Inside a robot's hollow arm, a twisting bundle of leads comes down the shoulder axis and turns level toward the elbow. It must be anchored just after the turn. Datum: shoulder axis and the pad overhead; x runs toward the elbow, y sideways, depth downward, in mm.

- Bundle Ø24; its level run lies at y 0, depth 23.
- Anchor point: x 38, by a cable tie 4.8 wide that mustn't slide along the run.
- Pad: two M4 threads at (±11.5, 26).
- Screw heads Ø13, 8 deep, hang from the pad at (0, 38) and (±32.9, 19).
- A lid closes the arm at depth 44.
- Pull at the tie: 20 N in any direction.
- 600 a year; fitted from below, through the lid's opening.

The threads sit beside the axis, but the anchor point lies 38 mm further along, behind a screw head. So the upright gets a sideways finger that passes below that head.

It is one piece of 2 mm S235, laser-cut, bent once and zinc-plated. The upright stands 12 mm from the bundle's centre and touches it. Near the pad it is only 32 mm wide, which keeps it clear of the heads on both sides. The finger leaves it at a depth of 18 mm, 10 mm below the heads, and is 10 mm wide. A 7 mm waist at x 38 locates the strap. The deepest edge is at 28 mm, 16 mm above the lid.

The foot is 19 mm long and ends at y 31, half a millimetre before the head at y 38. With 20 N across the finger, the moment at its root is 20 × 22 = 440 N·mm, or 66 MPa.

The model, in CadQuery:

```python
"""Shoulder tie bracket, drawn upside down: z is the depth below the pad, y is the brief's x, and x is the brief's y less 12."""

import cadquery as cq

THREAD = {3: (0.5, 2.5, 3.4), 4: (0.7, 3.3, 4.5), 5: (0.8, 4.2, 5.5), 6: (1, 5, 6.6), 8: (1.25, 6.8, 9), 10: (1.5, 8.5, 11)}  # pitch, tap drill, clearance hole


def paired(*places):
    """Each place and its mirror image across the x axis."""
    return [(x, side * y) for x, y in places for side in (-1, 1)]


TIE_T, TIE_W, TIE_WAIST, TIE_TIP, TIE_HEEL = 2, 10, 7, 7, 10
TIE_FOOT_L, TIE_FOOT_W, TIE_HOLE, TIE_SPAN, TIE_FORK_X, TIE_FORK_W = 19, 32, 14, 23, 8.5, 11  # the fork serves a sister bracket with the same foot, where it straddles a screw's head
SHOULDER_TIE = {"z": 23, "aside": 38}
STRAP_NOTCH = 5.2


def clear(m):
    return THREAD[m][2]


def tie_upright(z, aside):
    """The corners (y, z) of a tie bracket's upright. Its finger has a waist for the cable tie, and points up or aside."""
    half, heel, notch = TIE_W / 2, TIE_FOOT_W / 2, STRAP_NOTCH / 2
    side = [(half, -TIE_TIP), (half, -notch), (TIE_WAIST / 2, -notch), (TIE_WAIST / 2, notch), (half, notch), (half, TIE_TIP)]
    finger = side + [(-across, along) for across, along in side[::-1]]
    if aside:
        finger = [(heel, z - half), *[(aside + along, z - across) for across, along in finger[1:-1]], (0, z + half)]
    else:
        finger = [(heel, TIE_HEEL), *[(across, z + along) for across, along in finger]]
    return [(heel, 0), *finger, (-heel, TIE_HEEL), (-heel, 0)]


tie = SHOULDER_TIE

top, wide = tie["z"] + TIE_TIP, TIE_FOOT_W + tie["aside"]
upright = cq.Workplane("YZ").polyline(tie_upright(**tie)).close().extrude(TIE_FOOT_L)
fork = cq.Workplane("XY").box(TIE_FOOT_L, TIE_FORK_W, TIE_T, centered=(False, True, False)).translate((TIE_FORK_X, 0, 0))
holes = cq.Workplane("XY").pushPoints(paired((TIE_HOLE, TIE_SPAN / 2))).circle(clear(4) / 2).extrude(TIE_T)

bracket = (
    cq.Workplane("XZ")
    .polyline([(0, 0), (TIE_FOOT_L, 0), (TIE_FOOT_L, TIE_T), (TIE_T, TIE_T), (TIE_T, top), (0, top)])
    .close()
    .extrude(wide, both=True)
    .edges("|Y")
    .edges(cq.selectors.NearestToPointSelector((0, 0, 0)))
    .fillet(2 * TIE_T)
    .edges("|Y")
    .edges(cq.selectors.NearestToPointSelector((TIE_T, 0, TIE_T)))
    .fillet(TIE_T)
    .intersect(upright)
    .cut(fork)
    .cut(holes)
)

result = bracket
```
